A safety scanner in a robot's nose must sit at a fixed height above the floor pan and hold its aim. Design the stand under its levelling plate. Datum: top of the pan, midway between the fixing screws; y forward.

- Pan: M5 threads at (±80, ±24), with screws put in from above.
- Levelling: three M5 studs pointing up at (±52, 36) and (0, −38). The plate's underside is at z = 62 and needs at least 9 mm beneath it for nuts and screw heads.
- The scanner's four screws, at (±28, 40) and (±28, −16), are turned from under the robot by a driver that passes through pan and stand.
- Casters swing at both sides: stay within x = ±98.
- Load: 0.5 kg of scanner, with floor shocks. Blows on the nose bypass it.
- 200 a year, wet cleaning.

The load is tiny; what counts is that the studs do not move. A bridge folded from one 2 mm sheet of 304 stainless is stiff enough for half a kilogram and has no welds to distort it.

Its top is at z = 51, which leaves 11 mm under the levelling plate. The legs are 128 mm apart inside, wide enough for the front studs at ±52, and the bridge is 100 mm long to take in all three. The feet turn outward to x = ±92, so their screws can be reached from above while the casters keep their room.

Four 12 mm holes in the top line up with the scanner's screws and let the driver pass. The studs are pressed into 5 mm holes, so they cannot turn while the nuts are adjusted.

Four bends lie between the left and right feet, and their errors add up. The foot holes are therefore slots, 7.5 × 5.5 mm, long across the stand.

The model, in build123d:

```python
"""Scanner stand."""

from build123d import *

COVER_LOW = 35
SCAN_Z = 170
PAN_T = 3
PAN_Z = COVER_LOW
FLOOR_Z = PAN_Z + PAN_T
FRAME_T = 2
STAND_W, STAND_L, STAND_Y, STAND_FOOT, STAND_BOLTS, DRIVER_HOLE = 128, 100, 316, 28, (160, 48), 12
LEVEL_T = 3
LEVEL_GAP = 11
LEVEL_STUDS = [(52, 24), (-52, 24), (0, -50)]
SCANNER_Y = 328
SCANNER_PLANE = 67
SCANNER_BOLTS = 56
SCANNER_Z = SCAN_Z - SCANNER_PLANE
STAND_Z = SCANNER_Z - LEVEL_T - LEVEL_GAP
CLEAR = {3: 3.4, 4: 4.5, 5: 5.5, 6: 6.6, 8: 9}
SLOT = {5: 7.5}  # length of holes that meet across bends
BOTH = (-1, 1)
UP = (0, 0, 1)


def quarters(*points):
    """Each point in all four quarters of the plan."""
    return [(i * x, j * y) for j in BOTH for i in BOTH for x, y in points]


def grid(across, along):
    return quarters((across / 2, along / 2))


def bolted(at, bolts):
    return [(at[0] + x, at[1] + y) for x, y in bolts]


def folded(t, *middle, radius=None):
    """Section of a sheet along its middle line, bent square with an inner radius of one thickness unless another is given."""
    points, radius = [Vector(p) for p in middle], radius or t
    normals = [Vector(UP).cross(b - a).normalized() for a, b in zip(points, points[1:])]
    shifts = [normals[0], *(a + b for a, b in zip(normals, normals[1:])), normals[-1]]
    with BuildSketch() as section:
        Polygon(*[p - s * t / 2 for p, s in zip(points, shifts)], *[p + s * t / 2 for p, s in zip(points, shifts)][::-1], align=None)
        for point, shift, before, after in zip(points[1:], shifts[1:], normals, normals[1:]):
            inward = shift * before.cross(after).Z * t / 2
            fillet(section.vertices().sort_by_distance(point + inward)[0], radius)
            fillet(section.vertices().sort_by_distance(point - inward)[0], radius + t)
    return section.sketch


def hat(width, height, end):
    """Section of a bridge that is width by height inside, with feet out to end."""
    t = FRAME_T
    x, top = (width + t) / 2, height + t / 2
    return Plane.XZ * folded(t, (-end, t / 2), (-x, t / 2), (-x, top), (x, top), (x, t / 2), (end, t / 2))


with BuildPart() as stand:
    extrude(hat(STAND_W, STAND_Z - FLOOR_Z - FRAME_T, STAND_W / 2 + STAND_FOOT), amount=STAND_L / 2, both=True)
    with Locations(*bolted((0, SCANNER_Y - STAND_Y), grid(SCANNER_BOLTS, SCANNER_BOLTS))):
        Hole(DRIVER_HOLE / 2)
    with Locations(*bolted((0, SCANNER_Y - STAND_Y), LEVEL_STUDS)):
        Hole(5 / 2)
    with BuildSketch():
        with GridLocations(*STAND_BOLTS, 2, 2):
            SlotOverall(SLOT[5], CLEAR[5])
    extrude(amount=FRAME_T, mode=Mode.SUBTRACT)

result = stand.part
```
